Across each end of a rail-guided pallet car, a member closes the chassis between two side beams whose inner faces are 1584 mm apart. Heights are from the floor, the rest from the car's centre line. Guard feet sit on top, 275 up, with M10 bolts at ±625 and ±695, 90 in from the outer face. The outer face takes bumpers (M10, ±725, 185 up), scraper holders (M8, ±702 and ±738, 110 up) and a scanner plate (M8, ±70, 175 up). The top also takes the scanner's hood (M8, ±42, 43 in from the outer face) and cable trunking (M5, ±250, 100 in), and the inner face an earth terminal (M6, -280, 215 up). A gearbox lug pulls on the inner face through two M10 bolts at 397, 192 and 240 up. Magnetic switches, 28 thick, hang below at 110 and 230, each on two M5 screws 60 apart, and must pass 15 above magnets that are 32 high. Jacks lift the loaded car at ±500 with 13.7 kN each; bumpers take 20 kN each. The hall is damp, and 60 are needed a year.

Everything bolts on from outside, and once the side beams are welded on nobody can reach inside. That settles the wall: S355 tube, 200 mm high, 150 mm wide and 10 mm thick, takes a full M10 thread without nuts.

The height follows from the neighbours. The top is at 275 mm, and the switches need the underside at 32 + 15 + 28 = 75 mm.

The beam is strong enough. Jacking bends the beam by 13.7 kN × 0.292 m = 4.0 kN·m. On a section modulus of about 368 cm³ that is 11 MPa. A bumper asks more of the wall: its 20 kN stands on a foot of 70 × 60 mm, as large as a circle of 37 mm radius, and the 10 mm face spans 190 mm from top to bottom. Taken as a long plate with hinged edges, the face bends at 3 × 20 000 / (2π × 10²) × (1.3 × ln(2 × 190 / (π × 37)) + 1) = about 240 MPa, and S355 yields at 355 MPa.

The tube is sawn to 1584 mm. Two vents in its outer face, at ±615 and 230 up, are drilled 6.8 mm before welding, or hot air would blow through the last weld. The other holes are drilled, and all threads tapped, after the chassis is welded, so welding distortion does not move them. M8 screws then close the vents. The same hole pattern serves both ends of the car, so at one end three small threads stay unused. They go through the wall, and the tube is bare inside, so two short M5 screws and one M6 close them against the damp. The M5 hole in the top at -160, 15 in from the outer face, carries nothing at either end of the car and takes a short M5 screw too.

CAD program (CadQuery, mm):

```python
"""End beam. Its origin is the middle of the tube, 175 above the floor and 1255 from the car's middle; X points out of the car, Y along the beam and Z up. Threads are drawn at their full diameter."""

import cadquery as cq

BOTH = (1, -1)
PLATE = 8
GAUGE = 1440
RAIL_H = 20
HALF_W = 800
WEB_Y = HALF_W - PLATE
END_X, END_TOP = 1330, 275  # outer and upper face of an end beam
END_TUBE = (150, 200, 10, 12)  # width, height, wall, corner radius
END_MID = cq.Vector(END_X - END_TUBE[0] / 2, 0, END_TOP - END_TUBE[1] / 2)
VENT_PLUGS, TOP_PLUG = (615, 230), (1315, -160)  # screws in an end beam's face and top
EARTH_AT = (280, 215)
WHEEL_R = 100
AXLE_Z = RAIL_H + WHEEL_R
COLLAR_END = -110
TRAVEL_BOX = (8, 160)
TRAVEL_Y = -GAUGE / 2 - COLLAR_END
ARM_T, TRAVEL_EYE, ARM_BUSH = 12, 140, (30, 3)  # the gearbox's torque arm: its thickness, the height of its eye over the axle, and the eye's bush (diameter, and how far it stands out)
LUG_Y = TRAVEL_BOX[1] + ARM_T + ARM_BUSH[1]
LUG_BOLTS = [(38, -68), (38, -20)]
POST_Y = 660
FOOT_BOLT_X = (1152, 1240)
FOOT_BOLT_Y = 35
BUFFER_AT = (725, 185)
SCRAPER_Z = 110
SCRAPER_SCREWS = 36
HOOD_SCREW_X = 1287
HOOD_SCREWS = 84
SCANNER_Z = 175
SCANNER_BOLTS = 140
SWITCH_SCREWS = 60
LIMIT_Y, SLOW_Y = 230, 110  # the magnetic switches hang under the end beams, each over a track of its own
DUCT_X = 1230
DUCT_SCREW_Y = 250


def holes(d, depth, plane, start, points):
    """Cutters for holes at points on a plane, from an offset start along its normal."""
    return cq.Workplane(plane).workplane(offset=start).pushPoints(points).circle(d / 2).extrude(depth)


def span(size, middle=0):
    return middle - size / 2, middle + size / 2


FOOT_BOLTS = [(x, POST_Y + s * FOOT_BOLT_Y) for x in FOOT_BOLT_X for s in BOTH]
SCRAPER_HOLES = [(e * GAUGE / 2 + s * SCRAPER_SCREWS / 2, SCRAPER_Z) for e in BOTH for s in BOTH]

w, h, wall, r = END_TUBE


def top(d, points):
    """Holes in the upper wall, at the car's x and y."""
    return holes(d, wall, "XY", h / 2 - wall, [(x - END_MID.x, y) for x, y in points])


def face(d, points):
    """Holes in the outer wall, at the car's y and z."""
    return holes(d, wall, "YZ", w / 2 - wall, [(y, z - END_MID.z) for y, z in points])


def back(d, points):
    """Holes in the inner wall, at y and the car's z."""
    return holes(d, wall, "YZ", -w / 2, [(y, z - END_MID.z) for y, z in points])


bore = cq.Workplane("XY").box(w - 2 * wall, 2 * WEB_Y, h - 2 * wall).edges("|Y").fillet(r - wall)

beam = (
    cq.Workplane("XY")
    .box(w, 2 * WEB_Y, h)
    .edges("|Y")
    .fillet(r)
    .cut(bore)
    .cut(top(10, [(x, s * y) for x, y in FOOT_BOLTS[2:] for s in BOTH]))
    .cut(top(8, [(HOOD_SCREW_X, y) for y in span(HOOD_SCREWS)]))
    .cut(top(5, [(DUCT_X, s * DUCT_SCREW_Y) for s in BOTH]))
    .cut(top(5, [TOP_PLUG]))
    .cut(face(10, [(s * BUFFER_AT[0], BUFFER_AT[1]) for s in BOTH]))
    .cut(face(8, [*SCRAPER_HOLES, *((y, SCANNER_Z) for y in span(SCANNER_BOLTS))]))
    .cut(face(8, [(s * VENT_PLUGS[0], VENT_PLUGS[1]) for s in BOTH]))
    .cut(back(6, [(-EARTH_AT[0], EARTH_AT[1])]))  # earth stud at one end of the car, a short screw at the other
    .cut(back(10, [(-TRAVEL_Y - LUG_Y - y, AXLE_Z + TRAVEL_EYE + z) for y, z in LUG_BOLTS]))
    .cut(holes(5, wall, "XY", -h / 2, [(x, y) for x in span(SWITCH_SCREWS) for y in (LIMIT_Y, SLOW_Y)]))  # one end has no switch at SLOW_Y: short screws close its two
)

result = beam
```
